2,400 a year are needed of the pivot on which a folding propeller blade turns. z = 0 is the underside of the hub.

- Hub, aluminium 7075-T6, 18 mm wide: 8 mm H7 bore from z = 1.2 to 4.1. Below it is a recess 11 mm across; nothing may stand out below z = 0.
- Wave washer, 9 mm bore, at z = 4.1 to 4.9; friction washers with 8 mm bores below and above the blade.
- Blade: 8 mm reamed hole, z = 5.4 to 14.4; folds by hand.
- Tie plate: z = 14.9 to 16.9, hole 5.5 mm. An M4 x 12 bolt from above, with thread lock, must clamp the plate on the pivot.
- The pivot must not turn or come out when that bolt is undone.
- Load: 1.73 kN sideways at the blade's middle, z = 9.9, shared by hub and plate; 45 N upward.
- Outdoors.

The blade's pull makes this a short beam, held at z = 2.65 in the hub and at 15.8 in the plate. The bending is 1,730 × 7.25 × 5.9 / 13.15 = 5.6 N m. A journal 7.88 mm across with an M4 thread inside has 45 mm³, so it sees 125 MPa. The plate's end carries 0.95 kN on a spigot ring of 10.5 mm², 91 MPa of mean shear. Stainless steel 420 would take this without hardening, but unhardened it rusts outdoors, so it would miss the brief. The pivot is therefore of 17-4 PH, turned from bar already aged to H1150: it resists rust about as well as 304, yields at 725 MPa and needs no heat treatment afterwards.

The whole outline is round, so it is turned, drilled and tapped from bar in one holding; then the flange is faced.

The seat in the hub is 8.03 mm, held to -0.005 / +0.018. Even in the largest H7 bore that leaves 0.01 mm of press, about 40 MPa on 73 mm². With a friction of 0.15 that grips 1.8 N m at best, and about half once the roughness is pressed flat. A medium thread lock along 11.8 mm of M4 can hold more than 2 N m, so with the press alone the pivot may turn with the bolt. The seat is therefore pressed in with high-strength retaining compound, which adds 2.9 N m even at 10 MPa and makes it 3.8 N m in all. Of the thread locks that the brief allows, the bolt gets a low-strength one, which holds about 1.5 N m at 5 MPa on 148 mm². Stainless steel and aluminium cure the compound slowly, so the bore gets activator first; what squeezes out is wiped off before washers and blade go on, or it could hinder the folding. A 10 mm flange below stops lift from drawing it up through the hub.

The spigot is 1.8 mm high in a 2 mm plate, so the bolt clamps the plate on the shoulder. The thread runs 13 mm deep, which takes the whole bolt.

CAD program (build123d, mm):

```python
"""Pivot sleeve, turned from 17-4 PH stainless bar aged to H1150."""

from build123d import *

BREAK = 0.3  # lead-in chamfers
PITCH = {2: 0.4, 2.5: 0.45, 3: 0.5, 4: 0.7}
WAVE_H = 0.8
HUB_T = 5.2
ROOT_T, ROOT_GAP, SHIM_T = 9, 0.2, 0.5
PLATE_Z = HUB_T + ROOT_GAP + ROOT_T + SHIM_T
RELIEF_H = 1.2
ROOT_HOLE, SLEEVE_D, SLEEVE_PRESS, SLEEVE_THREAD = 8, 7.88, 0.03, 13  # pressed in with high-strength retaining compound; the bolt has a low-strength thread lock
FLANGE_D = 10
FLANGE_T = 1.2
PLATE_HOLE = 5.5
SPIGOT_PLAY = 0.08
SPIGOT_H = 1.8
SPRING_Z = HUB_T + ROOT_GAP - SHIM_T - WAVE_H


def chamfered(points):
    """The outline with a chamfer at each point that has a third number."""
    out = []
    for before, point, after in zip([points[-1], *points], points, [*points[1:], points[0]]):
        here = Vector(point[:2])
        out += [tuple(here + (Vector(p[:2]) - here).normalized() * point[2])[:2] for p in (before, after)] if len(point) > 2 else [point]
    return out


def half_section(points):
    """Sketch of a turned piece through (radius, height) points."""
    with BuildSketch(Plane.XZ) as sketch:
        with BuildLine():
            Polyline(*chamfered(points), close=True)
        make_face()
    return sketch.sketch


def sleeve_outside():
    """From the top down: spigot in the plate, journal in the blade, tight seat in the hub, flange."""
    spigot, journal, seat = (PLATE_HOLE - SPIGOT_PLAY) / 2, SLEEVE_D / 2, (ROOT_HOLE + SLEEVE_PRESS) / 2
    return [(spigot, PLATE_Z + SPIGOT_H, BREAK), (spigot, PLATE_Z), (journal, PLATE_Z, BREAK), (journal, SPRING_Z + BREAK), (seat, SPRING_Z), (seat, RELIEF_H), (FLANGE_D / 2, RELIEF_H), (FLANGE_D / 2, RELIEF_H - FLANGE_T)]


top, core = PLATE_Z + SPIGOT_H, (4 - PITCH[4]) / 2
with BuildPart() as sleeve:
    revolve(half_section([*sleeve_outside(), (core, RELIEF_H - FLANGE_T), (core, top - SLEEVE_THREAD), (4 / 2, top - SLEEVE_THREAD), (4 / 2, top)]), Axis.Z)

result = sleeve.part
```
